- The bone between knuckle and middle joint of a powered finger.
- Datum: knuckle axis; x along the finger, z toward the palm, widths about the middle plane.
- Knuckle drum: 20 mm across, 13.4 mm wide; the finger turns 90° on it.
- Drive: a steel cap on each side, with eight recesses in a 12.4 mm round, from 7.1 to 8.7 mm off the middle, and a 13 mm head outside.
- The shaft reaches 8.35 mm to each side. Its ends are flattened to 3.5 mm and lie in slots in the caps, open to the rear; the finger must come off without opening the drive.
- Middle joint at x = 38, z = -3: a tongue 8.2 mm wide, on a sleeve 8.7 mm long that M3 screws hold from both sides.
- A link, 2.5 mm thick, swings in the middle plane from a pin in the drum's lug to a pin beyond the middle joint. The lug stays with the drum as the finger turns. With the finger straight, its pin is at x = 10.2, z = -1; the lug reaches 12.5 mm from the knuckle axis.
- Neighbouring fingers: 19.5 mm pitch.
- Loads: 2.2 N m in a grip, 3.8 N m in overload; 49 N at x = 16.
- Wet hands, knocks. 900 a year.

Two forks, a tunnel and a window for the link inside a tapering skin would need a mould with several slides. At 900 a year, nylon powder printing makes the shape without tooling, and PA12 takes knocks.

The knuckle fork is 18.4 mm wide with a 14.2 mm gap, so its cheeks are 2.1 mm thick at the drum and about 1 mm stays free to the next fork. The caps stand 0.2 mm proud, which leaves 0.7 mm between them. In front of the drum the cheeks thin to 1.6 mm, and to 1.3 mm under the side seams. Lobes in the cheeks enter the caps' recesses. A full grip presses them with about 10 MPa: 410 N over sixteen faces of 1.7 x 1.6 mm. Printing scatters, so 0.25 mm is left round each cap for epoxy.

An open way runs from each cap seat to the fork's rear end. With the link's outer pin and the cap screws out, the finger slides off the shaft, caps and all. The front fork's 8.7 mm gap gives the tongue 0.25 mm a side. The palm side has a bed 0.7 mm deep for a grip pad.

The part in build123d (millimetres):

```python
"""First segment."""

import math
from bisect import bisect
from functools import cache
from itertools import accumulate
from build123d import *

FAR = 150  # length of a cut that goes right through
SIDES = (1, -1)
SEAM_W, SEAM_DEPTH = 0.6, 0.3
SCREW_HOLE = {2: 2.2, 2.5: 2.7, 3: 3.2, 4: 4.3}
SINK = 2.24  # ISO 10642 head, in thread diameters
LONG = 38
PIVOT_DROP = 3  # the middle pivot lies toward the back of the finger
LINK_SLOT = 2.8
FORK_W, FORK_GAP, FORK_EDGE = 18.4, 14.2, 1.6
FORK_THROAT = [(0, -13), (12.9, -13), (12.9, 0.3), (8.4, 6.2), (5.5, 8), (5.5, 13), (0, 13)]
TONGUE_GAP = 8.7
CHEEK_R = 4.8
WINDOW_BACK, TUNNEL_Z = 12, (-6, 5)  # the window starts this far behind the middle pivot
LINK_RAMP = [(12, -10), (17, -10), (17, -7.5), (22, -5), (12, -5)]  # clears the closing finger's link, and ends in a blunt edge on the back
PIVOT_HEAD_Y = 6.9
RAISED_HEAD = (6.3, 0.7, 2.8)  # ISO 14584 M3: across its cone, rise of its dome, and the T10 socket
FINGER_PAD_FROM = 10
FINGER_PAD_BACK = 9
FINGER_PAD_EDGE = 4
FINGER_PAD_SUNK = 0.7
FINGER_SEAM_X = 10.6
DRUM_R = 10
SHAFT_END = 8.35
CAP_D = 13
CAP_HEAD = 0.7
CAP_TOP = 9.4
SPLINE_D, SPLINE_ROOT_D, SPLINE_GAP_D, LOBES, LOBE_PITCH, BEDDING = 12.4, 9, 2.6, 8, 36, 0.25
TANG_WAY = [(0, 2), (-11, 2), (-11, -4.2), (-5.3, -2), (0, -2)]
GLUE_LINE = 0.06


def frame(origin, z_dir, x_dir=None):
    return Location(Plane(origin=origin, z_dir=z_dir, x_dir=x_dir))


def polar(radius, angle):
    return radius * math.cos(math.radians(angle)), radius * math.sin(math.radians(angle))


def bearing_of(a, b):
    return math.degrees(math.atan2(b[1] - a[1], b[0] - a[0]))


SIDE = Plane.XZ  # side view of the finger


def outline(points, plane=Plane.XY, radius=0):
    with BuildSketch(plane) as sketch:
        clockwise = sum(a[0] * b[1] - a[1] * b[0] for a, b in zip(points, [*points[1:], points[0]])) < 0
        Polygon(*(points[::-1] if clockwise else points), align=None)
        if radius:
            fillet(sketch.vertices(), radius)
    return sketch.sketch


def belt(circles, plane=SIDE):
    """The outline round circles (centre, radius), listed anticlockwise."""
    pairs = list(zip(circles, [*circles[1:], circles[0]]))
    normals = [bearing_of(a, b) - math.degrees(math.acos((r - s) / math.dist(a, b))) for (a, r), (b, s) in pairs]
    on = lambda centre, radius, angle: Vector(centre) + Vector(polar(radius, angle))
    with BuildSketch(plane) as sketch:
        with BuildLine():
            for k, (this, following) in enumerate(pairs):
                start, sweep_angle = normals[k - 1], (normals[k] - normals[k - 1]) % 360
                ThreePointArc(on(*this, start), on(*this, start + sweep_angle / 2), on(*this, normals[k]))
                Line(on(*this, normals[k]), on(*following, normals[k]))
        make_face()
    return sketch.sketch


def oblong(plane, centre, length, width, radius=0):
    with BuildSketch(plane) as sketch:
        with Locations(centre):
            if 2 * radius >= min(length, width):
                SlotOverall(max(length, width), min(length, width), rotation=90 * (width > length))
            elif radius:
                RectangleRounded(length, width, radius)
            else:
                Rectangle(length, width)
    return sketch.sketch


def prism(sketch, *direction):
    return Solid.extrude(sketch.face(), Vector(direction))


def rod(start, direction, diameter, length, mode=Mode.ADD):
    with Locations(frame(start, direction)):
        Cylinder(diameter / 2, length, align=(Align.CENTER, Align.CENTER, Align.MIN), mode=mode)


def hole(mouth, direction, diameter, depth):
    rod(mouth, direction, diameter, depth, Mode.SUBTRACT)


def countersunk_hole(mouth, direction, thread, depth):
    hole(mouth, direction, SCREW_HOLE[thread], depth)
    with Locations(frame(mouth, direction)):
        Cone(SINK * thread / 2, thread / 2, (SINK - 1) * thread / 2, align=(Align.CENTER, Align.CENTER, Align.MIN), mode=Mode.SUBTRACT)


def block(xs, ys, zs, mode=Mode.ADD):
    with Locations((min(xs), min(ys), min(zs))):
        Box(*(abs(b - a) for a, b in (xs, ys, zs)), align=Align.MIN, mode=mode)


ALL = (-FAR, FAR)


def hoop(x, y0, y1, z0, z1, above, below, mid):
    """The outline across X at x. above, below: 2 is an ellipse, 6 nearly square; mid is the height of its widest line."""
    y, half, edges = (y0 + y1) / 2, (y1 - y0) / 2, []
    for high, power in ((z1 - mid, above), (z0 - mid, below)):
        turns = [k * math.pi / 200 for k in range(201)]
        fine = [(y + half * math.copysign(abs(math.cos(t)) ** (2 / power), math.cos(t)), mid + high * round(math.sin(t), 12) ** (2 / power)) for t in turns]
        run = [0, *accumulate(math.dist(a, b) for a, b in zip(fine, fine[1:]))]
        spots = [(bisect(run, s) - 1, s) for s in (run[-1] * k / 12 for k in range(1, 12))]
        between = [[a + (b - a) * (s - run[i]) / (run[i + 1] - run[i]) for a, b in zip(fine[i], fine[i + 1])] for i, s in spots]
        ways = [Vector(0, 0, side * math.copysign(run[-1] / 12, high)) for side in SIDES]
        edges.append(Edge.make_spline([Vector(x, *p) for p in (fine[0], *between, fine[-1])], ways, parameters=list(range(13)), scale=False))
    return Wire(edges)


def even(rows, count):
    """Rows at even steps, on curves that pass through the given ones and never overshoot them."""
    steps = [math.dist(a[:5], b[:5]) for a, b in zip(rows, rows[1:])]
    rates = [[(v - u) / h for u, v in zip(a, b)] for a, b, h in zip(rows, rows[1:], steps)]
    slopes = [rates[0], *([2 * p * q / (p + q) if p * q > 0 else 0 for p, q in zip(a, b)] for a, b in zip(rates, rates[1:])), rates[-1]]
    out = []
    for i in range(count):
        s, k = i * sum(steps) / (count - 1), 0
        while k < len(steps) - 1 and s > steps[k]:
            s, k = s - steps[k], k + 1
        t, h = s / steps[k], steps[k]
        out.append([(1 + 2 * t) * (1 - t) ** 2 * a + t * (1 - t) ** 2 * h * p + t * t * (3 - 2 * t) * b + t * t * (t - 1) * h * q
                    for a, b, p, q in zip(rows[k], rows[k + 1], slopes[k], slopes[k + 1])])
    return out


def dome(row, depth):
    x, y0, y1, z0, z1, above, below, mid = row
    y = (y0 + y1) / 2
    return [(x + depth * (1 - math.sqrt(1 - f * f)), y + (y0 - y) * f, y + (y1 - y) * f, mid + (z0 - mid) * f, mid + (z1 - mid) * f, above, below, mid)
            for f in (0.15, 0.3, 0.45, 0.6, 0.75, 0.87, 0.95, 1)]


def body(rows, wall=0, start=0, end=0, count=20):
    """A smooth solid along X through rows (x, y0, y1, z0, z1, fullness, mid), with domes of the depths start and end.
    With wall: the surface that far inside, which runs out past the open ends."""
    rows = [(*r[:5], *(r[5] if isinstance(r[5], tuple) else (r[5], r[5])), r[6] if len(r) > 6 else (r[3] + r[4]) / 2) for r in rows]
    near = [(rows[max(k - 1, 0)], rows[min(k + 1, len(rows) - 1)]) for k in range(len(rows))]
    rows = [[r[0], *(r[i] + wall * math.hypot(1, (b[i] - a[i]) / (b[0] - a[0])) * (1 if i % 2 else -1) for i in range(1, 5)), *r[5:]] for r, (a, b) in zip(rows, near)]
    rows[0][0] += wall if start else -wall / 4
    rows[-1][0] -= wall if end else -wall / 4
    rows = [*(dome(rows[0], start - wall) if start else rows[:1]), *rows[1:-1], *(dome(rows[-1], wall - end)[::-1] if end else rows[-1:])]
    return Solid.make_loft([hoop(*r) for r in even(rows, count)])


@cache
def finger_body(length, wall=0):
    return body([(0, -9, 9, -9.5, 9.8, 4, 0), (12, -8.7, 8.7, -9.2, 9, 3.4, 0), (length - 8, -7.5, 7.5, -8, 7.2, (3, 4), -2), (length + 8, -6.6, 6.6, -8, 6, (3, 4.5), -2.5)], wall, count=8)


def cap_spline(plane, play=0):
    """The lobes by which a side cap turns the nylon fork. There are none at the mouth of its slot."""
    spread = (LOBES - 1) * LOBE_PITCH
    with BuildSketch(plane) as sketch:
        Circle(SPLINE_D / 2 + play)
        with PolarLocations((SPLINE_ROOT_D + SPLINE_GAP_D) / 2, LOBES, -spread / 2, spread, endpoint=True):
            Circle(SPLINE_GAP_D / 2 - play, mode=Mode.SUBTRACT)
    return sketch.sketch


def finger_window(length, more=0):
    return prism(oblong(Plane.XY, (length, 0), 2 * (WINDOW_BACK + more), TONGUE_GAP + 2 * more, 3 + more), 0, 0, DRUM_R * 2)


def finger_pad_zone(length):
    return prism(oblong(SIDE.offset(-FORK_W), ((FINGER_PAD_FROM + length - FINGER_PAD_BACK) / 2, FINGER_PAD_EDGE + DRUM_R), length - FINGER_PAD_BACK - FINGER_PAD_FROM, 2 * DRUM_R, 2), 0, -2 * FORK_W, 0)


length = LONG

with BuildPart() as part:
    add(finger_body(length))
    extrude(belt([((-2, -10), 3), ((length + 1.4, -PIVOT_DROP), CHEEK_R), ((length - 16, 3), 6), ((-2, 10), 3)]), FORK_W, both=True, mode=Mode.INTERSECT)
    add(finger_pad_zone(length) - finger_body(length, FINGER_PAD_SUNK), mode=Mode.SUBTRACT)
    with BuildPart(mode=Mode.SUBTRACT):  # seams on the sides
        block((FINGER_SEAM_X, FINGER_SEAM_X + SEAM_W), ALL, (-FINGER_PAD_EDGE - 1, FINGER_PAD_EDGE + 1))
        add(finger_body(length, SEAM_DEPTH), mode=Mode.SUBTRACT)
    with BuildPart(SIDE) as knuckle:
        Cylinder(DRUM_R, FORK_W)
        fillet(knuckle.edges().filter_by(GeomType.CIRCLE), FORK_EDGE)
    # fork over the drum, tunnel for the link, window, and fork for the end segment
    hole((0, -FORK_GAP / 2, 0), (0, 1, 0), 2 * DRUM_R + 0.7, FORK_GAP)
    extrude(outline(FORK_THROAT, SIDE), FORK_GAP / 2, both=True, mode=Mode.SUBTRACT)
    extrude(oblong(Plane.YZ, (0, sum(TUNNEL_Z) / 2), TONGUE_GAP - 1, TUNNEL_Z[1] - TUNNEL_Z[0], 2.8), length, mode=Mode.SUBTRACT)
    extrude(outline(LINK_RAMP, SIDE), LINK_SLOT / 2 + 0.2, both=True, mode=Mode.SUBTRACT)
    add(finger_window(length), mode=Mode.SUBTRACT)
    extrude(outline([(length - 5, -10), (length + 10, -10), (length + 10, 10), (length - 9, 10), (length - 9, 0), (length - 5, -5)], SIDE), TONGUE_GAP / 2, both=True, mode=Mode.SUBTRACT)
    # way in for the shaft's tangs, and seats of the side caps and pivot screws
    extrude(outline(TANG_WAY, SIDE), SHAFT_END + 0.05, both=True, mode=Mode.SUBTRACT)
    extrude(cap_spline(SIDE, BEDDING), FORK_W, both=True, mode=Mode.SUBTRACT)
    with BuildSketch(SIDE):  # the caps' shoulder is left open over the tangs' way
        add(outline(TANG_WAY))
        Circle(CAP_D / 2 + BEDDING, mode=Mode.INTERSECT)
    extrude(amount=FORK_W, both=True, mode=Mode.SUBTRACT)
    for side in SIDES:
        hole((0, side * (CAP_TOP - CAP_HEAD - GLUE_LINE), 0), (0, side, 0), CAP_D + 2 * BEDDING, 2)
        mouth = (length, side * (PIVOT_HEAD_Y + (SINK * 3 - RAISED_HEAD[0]) / 2), -PIVOT_DROP)
        countersunk_hole(mouth, (0, -side, 0), 3, 4)
        hole(mouth, (0, side, 0), SINK * 3, 1)

result = part.part
```
